- An axle that carries one end of a toy catapult on two feet. Datum: its middle.
- Two rails, 7.8 mm thick, sit at ±20 mm. They must not turn on it.
- The feet's joints have sockets that open at ±40 mm and end at ±48.4 mm; the feet stand at ±52 mm.
- Rails, sockets and bushes have cross-shaped holes: 4.54 mm over one pair of arms, 4.70 mm over the other, slots 1.86 mm wide. On one of the two axles a lever turns between the rails, in a round hole of about 4.8 mm.
- A child who presses the catapult down puts up to 6 N on each foot.
- Pushed in and pulled out by hand, again and again, indoors.
- 20,000 a year.

Everything on this axle slides on from an end, so the section has to be constant: a cross with 1.8 mm ribs, 4.6 mm over the tips. It is 0.06 mm tight on one pair of tips in the cross holes, and turns freely in the lever's round hole.

The length is 95.8 mm. That reaches almost 8 mm into each foot's socket, with 0.5 mm left at each end.

Bending is worst between the rails, where it stays level. Each foot stands 52 - 20 = 32 mm out from the middle of its rail: 6 x 32 = 192 N mm. The cross, with its rounded tips, has a second moment of about 14.8 mm⁴, so the stress is 192 x 2.3 / 14.8 = 30 MPa. ABS would be past half its yield there. Acetal yields at about 65 MPa, and it slides well in the holes.

It is moulded lying down, parted along one pair of ribs and gated at an end. Both ends have a 0.5 mm chamfer as a lead-in.

CAD program (CadQuery, mm):

```python
"""Shaft 12."""

import cadquery as cq

PITCH = 8
GAP = 0.2  # each piece is this much under the grid
BORE = 4.8  # pin hole and stud socket of the 8 mm brick system
PLAY = 0.2  # running fits
SHAFT_D, RIB, LEAD = BORE - PLAY, 1.8, 0.5

pitches = 12

cross = (
    cq.Workplane("YZ")
    .rect(PITCH, RIB)
    .extrude(pitches * PITCH, both=True)
    .rect(RIB, PITCH)
    .extrude(pitches * PITCH, both=True)
)

result = (
    cq.Workplane("YZ")
    .circle(SHAFT_D / 2)
    .extrude((pitches * PITCH - GAP) / 2, both=True)
    .faces("<X or >X")
    .edges("%CIRCLE")
    .chamfer(LEAD)
    .intersect(cross)
)
```
